- One of a pair that takes the lift cylinder's thrust into the underside of a crane boom.
- Datum: the cylinder pin's centre. The pin is 40 mm in diameter and runs across the boom.
- The rod's eye, 97 mm wide, sits between the two.
- Each stands on a flat steel pad under the boom. The pad's face is 54 mm above the pin's centre and runs from 180 mm behind it to 145 mm ahead. Its side edge is 2 mm outside the lug's outer face.
- The pin is kept from turning by a flag whose M6 screw stands 40 mm from the pin's centre, 140 degrees round from forward toward the boom.
- Thrust: 110 kN at the relief valve, shared by two. It pushes forward and up, at 24 to 50 degrees to the boom's length.
- Outdoors. 80 a year.

Each lug carries 55 kN. In 15 mm S355 plate the 40 mm pin presses with 55,000 / (40 × 15) = 92 MPa, which suits a pin that doesn't turn in its hole.

The thrust leans well forward, so it tries to roll the lug over its root. I make the root 260 mm long, from 140 behind the pin to 120 ahead. The root's middle lies 10 mm behind the pin, so the upward part of the thrust adds to the bending. At the flattest angle the bending there is (50.2 kN × 54 mm + 22.4 kN × 10 mm) / 169,000 mm³ = 17 MPa, and the weld gets its length as well.

The pad leaves only 2 mm outside the lug, too little for a fillet. So the root is ground to a 6 mm × 45° bevel along both faces, and both bevels are filled. A bevel on the outer face alone would make a left and a right lug. Between the bevels 3 mm of flat stands on the pad. If the deepest 2 mm of each bevel doesn't fuse, 8 mm of weld is left, and the bending in it is 2,935,000 N mm / (8 × 260² / 6) mm³ = 33 MPa. The far end only has to close round the pin, so the plate tapers to it and leaves 24 mm of steel beyond the hole.

The hole is 40.3 mm, for lining up the pair on a mandrel. Both lugs get the flag's M6 thread, though one of them uses it. That keeps them one laser-cut piece.

CAD program (FreeCAD, mm):

```python
"""Lift lug. x runs through the plate, y forward along the boom, z up toward it. The cylinder pin's centre is at y = 1000, z = 20."""

import FreeCAD as App
import Part
from FreeCAD import Vector
from math import cos, radians, sin

PIN_PLAY = 0.3
FLAG_REACH = 20


def swung(point, angle, centre=(0, 0)):
    c, s = cos(radians(angle)), sin(radians(angle))
    return centre[0] + point[0] * c - point[1] * s, centre[1] + point[0] * s + point[1] * c


def flag_screws(d, pins):
    """Where the flags of pins (centre, angle) are screwed to their plate."""
    return [swung((d / 2 + FLAG_REACH, 0), angle, centre) for centre, angle in pins]


AXIS_Z = 178
OUTER = (168, 188, 26, -175, 1270, 8)
BOOM_LOW = AXIS_Z - OUTER[1] / 2
LIFT_EYE = (1000, 20)
LIFT_PIN = 40
LIFT_LUG_T = 15
LIFT_BEVEL = 6  # for the weld to the pad, which leaves no room for a fillet outside
DOUBLER_T = 10
LIFT_FLAGS = [(LIFT_EYE, 140)]


def plate(corners, along):
    """An outline extruded along a vector."""
    return Part.Face(Part.makePolygon(corners + corners[:1])).extrude(along)


def holes(start, end, d, spots):
    return [Part.makeCylinder(d / 2, end - start, Vector(start, y, z), Vector(1, 0, 0)) for y, z in spots]


def make_lift_lug():
    (y, z), root = LIFT_EYE, BOOM_LOW - DOUBLER_T
    corners = [(y - 140, root), (y - 30, z - 44), (y + 36, z - 44), (y + 120, root)]
    part = plate([Vector(0, a, b) for a, b in corners], Vector(LIFT_LUG_T, 0, 0))
    low = [e for e in part.Edges if abs(e.Length - LIFT_LUG_T) < 1e-6 and e.CenterOfMass.z < z]
    part = part.makeFillet(35, low)

    cuts = []
    for face, inward in ((0, LIFT_BEVEL), (LIFT_LUG_T, -LIFT_BEVEL)):  # on both faces, so that one piece serves left and right
        bevel = [(face, root), (face + inward, root), (face, root - LIFT_BEVEL)]
        cuts.append(plate([Vector(a, y - 150, b) for a, b in bevel], Vector(0, 280, 0)))
    cuts += holes(0, LIFT_LUG_T, LIFT_PIN + PIN_PLAY, [LIFT_EYE])
    cuts += holes(0, LIFT_LUG_T, 6, flag_screws(LIFT_PIN, LIFT_FLAGS))
    for tool in cuts:
        part = part.cut(tool)
    return part.removeSplitter()


result = make_lift_lug()
Part.show(result)
```
